The roof of an outdoor cabinet must come off towards the front without tools at its rear edge, yet hold there in a storm, and two of these catches on the steel ceiling do that; 2,000 a year. The roof's rear lip, 1.5 mm coated steel, lies flat on the ceiling and has a window 30 mm wide and 22 mm from front to back, with a 10 mm strip of lip in front of it. Measured from the strip's front edge with the roof in place, the window runs from 10 to 32 mm back; to free the roof, it is slid 11 mm forward and then lifted straight up, and the space above is open for 50 mm. Gusts lift each catch with about 90 N, in the wet.

A flat hook cut from 4 mm S235 plate does the whole job without a bend. It stands on edge, is welded to the ceiling by its 8 mm stem and is powder coated with it.

The nose is 10 mm long and points forward over the strip. When the roof has moved 11 mm, the strip is clear of the nose, and the whole hook, 18 mm long, stands inside the 22 mm window with 2 mm at each end. The roof then lifts off.

The throat is 2 mm high at its inner end, so the 1.5 mm lip has 0.5 mm for paint and play. It opens to 4.5 mm at the mouth, which guides the lip in.

With 90 N at the nose's tip, 14 mm from the stem's middle, the 8 × 4 mm stem sees 90 × 14 / 42.7 = 30 MPa. The upper corner of the stem is cut off by 3 mm.

The model, in FreeCAD:

```python
"""Roof hook. Stands on the ceiling, with y up and its mouth toward -x, the front.

The origin is the foot of its throat, 11 mm behind the strip's front edge with the roof in place.
"""

import FreeCAD as App
import Part
from FreeCAD import Vector

T = 1.5  # thickness of the roof's lip
RELIEF = 0.5  # room over the lip, for paint and play
PAD_T = 4
HOOK_NOSE = 10
HOOK_STEM = 8
HOOK_H = 10

points = [
    (0, 0), (HOOK_STEM, 0), (HOOK_STEM, HOOK_H - 3), (HOOK_STEM - 3, HOOK_H), (-HOOK_NOSE, HOOK_H),
    (-HOOK_NOSE, T + 3), (-HOOK_NOSE / 2, T + RELIEF), (0, T + RELIEF),
]
outline = Part.makePolygon([Vector(x, y, -PAD_T / 2) for x, y in points + points[:1]])
hook = Part.Face(outline).extrude(Vector(0, 0, PAD_T))

result = hook
Part.show(result)
```
